- Carries one wheel of a field robot and brings it the drive torque. 80 a year.
- Datum: the wheel's middle plane, z toward the gearbox.
- Wheel disc: seats at z = -26, 60 mm centre hole, five M12 knurled studs on a 100 mm circle, 13 mm holes.
- Hub: its 72 mm bore opens at z = -15. A 50 mm shaft seal lies from z = -10 to -2.
- Two taper roller bearings, 35 mm bore: inner rings at z = 0 to 18 and 66 to 84, with a loose spacer between, ground to set their end play. An M35 × 1.5 locknut, 11 mm wide, clamps them from z = 84.
- Gearbox: 25 mm hollow shaft from z = 97 to 168, for an 8 × 7 × 50 key centred at z = 134. The bearings alone must take thrust.
- Loads: 250 N m peak, 1,109 N wheel load, 760 N sideways at 260 mm radius.
- Mud and water on the wheel's side.

Torque sizes the thin end: 250 N m in a 25 mm shaft is 81 MPa before the keyway's notch. That calls for quenched and tempered 42CrMo4, turned from bar, with the seal land hardened and ground.

The 126 × 10 mm flange takes the studs, and a 59.9 mm pilot centres the wheel. A 44 mm hollow, 14 mm deep, lightens that pilot. Behind the flange a 70.5 mm collar runs inside the hub's 72 mm bore, and this narrow gap keeps mud off the seal.

The first bearing seat is 35.02 mm, a press fit. The second is 34.98 mm, so its ring slides and the nut can clamp it against the spacer. Between them the shaft drops to 32 mm, so the first ring is pressed only over its own seat. At the start of that neck, side load and wheel load give about 50 MPa.

The tail ends at z = 166, 2 mm short of the hollow shaft's floor, so no thrust reaches the gearbox.

The model, in build123d:

```python
"""Axle."""

import math
from functools import cache
from build123d import *

def sin(angle):
    return math.sin(math.radians(angle))


def cos(angle):
    return math.cos(math.radians(angle))


def tan(angle):
    return math.tan(math.radians(angle))


def circle(pitch_d, count, first=0):
    """Points on a bolt circle."""
    return [(pitch_d / 2 * cos(first + 360 * k / count), pitch_d / 2 * sin(first + 360 * k / count)) for k in range(count)]


def on(face, points, z=0):
    """Places on a face, heads up."""
    return [face * Pos(x, y, z) for x, y in points]


def under(face, points, z=0):
    """Places on a face, heads down."""
    return [face * Pos(x, y, z) * FLIP for x, y in points]


HERE, FLIP = Location(), Rot(180, 0, 0)
DOWN = (Align.CENTER, Align.CENTER, Align.MAX)
KEYWAY_DEPTH = {8: (4, 3.3), 14: (5.5, 3.8)}  # DIN 6885, by the key's width: in the shaft, in the hub
SHAFT_FIT = 0.02
SLIDE_FIT = 0.02  # play of the seats under the cones that a nut sets, g6
SEAT_LAND, RELIEF_RAMP = 3, 30  # each seat runs on past its cone, then the shaft drops to its relief
LEAD_IN = 0.5
DISC_Z = -26
STUDS, STUD_HOLE, WHEEL_PILOT = circle(100, 5, 54), 13, 60
AXLE_FLANGE_D, AXLE_FLANGE_T = 126, 10
HUB_BEARING = (35, 62, 18)
HUB_SEAL = (50, 72, 8)
HUB_NOSE = -10
LABYRINTH_D = 70.5
LABYRINTH_GAP = 1
UPRIGHT_Z = 84
HUB_SPAN = UPRIGHT_Z  # the locknut stands out of the hub, where a hook spanner takes it
TAIL_D, TAIL_FROM, TAIL_TO = 25, HUB_SPAN + 12, 166
AXLE_KEY, AXLE_KEY_Z = (8, 7, 50), 134  # DIN 6885
AXLE_HOLLOW = (44, 14)  # lightens the wheel pilot: across, deep
FLANGE_BACK = DISC_Z + AXLE_FLANGE_T
AXLE_RELIEF = (HUB_BEARING[0], 32, HUB_BEARING[2] + SEAT_LAND, HUB_SPAN - HUB_BEARING[2] - SEAT_LAND)  # seats, root, from, to
AXLE_PROFILE = [(WHEEL_PILOT - 0.1, DISC_Z - 10, DISC_Z), (AXLE_FLANGE_D, DISC_Z, FLANGE_BACK), (LABYRINTH_D, FLANGE_BACK, HUB_NOSE - LABYRINTH_GAP), (HUB_SEAL[0], HUB_NOSE - LABYRINTH_GAP, 0),
                (HUB_BEARING[0] + SHAFT_FIT, 0, HUB_SPAN / 2), (HUB_BEARING[0] - SLIDE_FIT, HUB_SPAN / 2, TAIL_FROM), (TAIL_D - 0.02, TAIL_FROM, TAIL_TO)]  # diameter, from, to


def pierce(places, diameter, depth=10):
    """Round holes, each from its place down its -z."""
    with Locations(*places):
        Cylinder(diameter / 2, depth, align=DOWN, mode=Mode.SUBTRACT)


def turned_outline(outside, inside=()):
    """The half section of a turned piece from its steps, with a lead-in on every outer corner: (radius, z)."""
    bore = inside or [(0, outside[0][1], outside[-1][2])]
    corners = [(d / 2, z) for d, *ends in outside for z in ends] + [(d / 2, z) for d, *ends in bore for z in ends][::-1]
    outline = []
    for a, b, c in zip(corners[-1:] + corners, corners, corners[1:] + corners[:1]):
        p, q, r = Vector(*a), Vector(*b), Vector(*c)
        if b[0] and (q - p).cross(r - q).Z > 0 and min((q - p).length, (r - q).length) > LEAD_IN:
            outline += [(v.X, v.Y) for v in (q + (p - q).normalized() * LEAD_IN, q + (r - q).normalized() * LEAD_IN)]
        else:
            outline.append(b)
    return outline


def neck(outside, root, start, end, ramp=RELIEF_RAMP):
    """A neck in a shaft, with its two ramps: (diameter, z)."""
    run = (outside - root) / 2 / tan(ramp)
    return [(outside, start), (root, start + run), (root, end - run), (outside, end)]


def sink(points):
    """Takes a neck out of a shaft's half section."""
    (outside, start), *_, (_, end) = points
    Polygon((outside / 2 + 1, start), (outside / 2 + 1, end), *[(d / 2, z) for d, z in reversed(points)], align=None, mode=Mode.SUBTRACT)


def keyway(key, z, diameter):
    """The slot for a parallel key in a shaft along z, on its +x side."""
    depth = KEYWAY_DEPTH[key[0]][0]
    with BuildSketch(Plane.YZ.offset(diameter / 2 - depth)) as slot:
        with Locations((0, z)):
            SlotOverall(key[2], key[0], rotation=90)
    extrude(slot.sketch, depth + 1, mode=Mode.SUBTRACT)


@cache
def make_axle():
    with BuildPart() as axle:
        with BuildSketch(Plane.XZ):
            Polygon(*turned_outline(AXLE_PROFILE), align=None)
            sink(neck(*AXLE_RELIEF))
        revolve(axis=Axis.Z)
        pierce(on(HERE, STUDS, DISC_Z + AXLE_FLANGE_T), STUD_HOLE, AXLE_FLANGE_T)
        pierce(under(HERE, [(0, 0)], AXLE_PROFILE[0][1]), *AXLE_HOLLOW)
        keyway(AXLE_KEY, AXLE_KEY_Z, TAIL_D)
    return axle.part


result = make_axle()
```
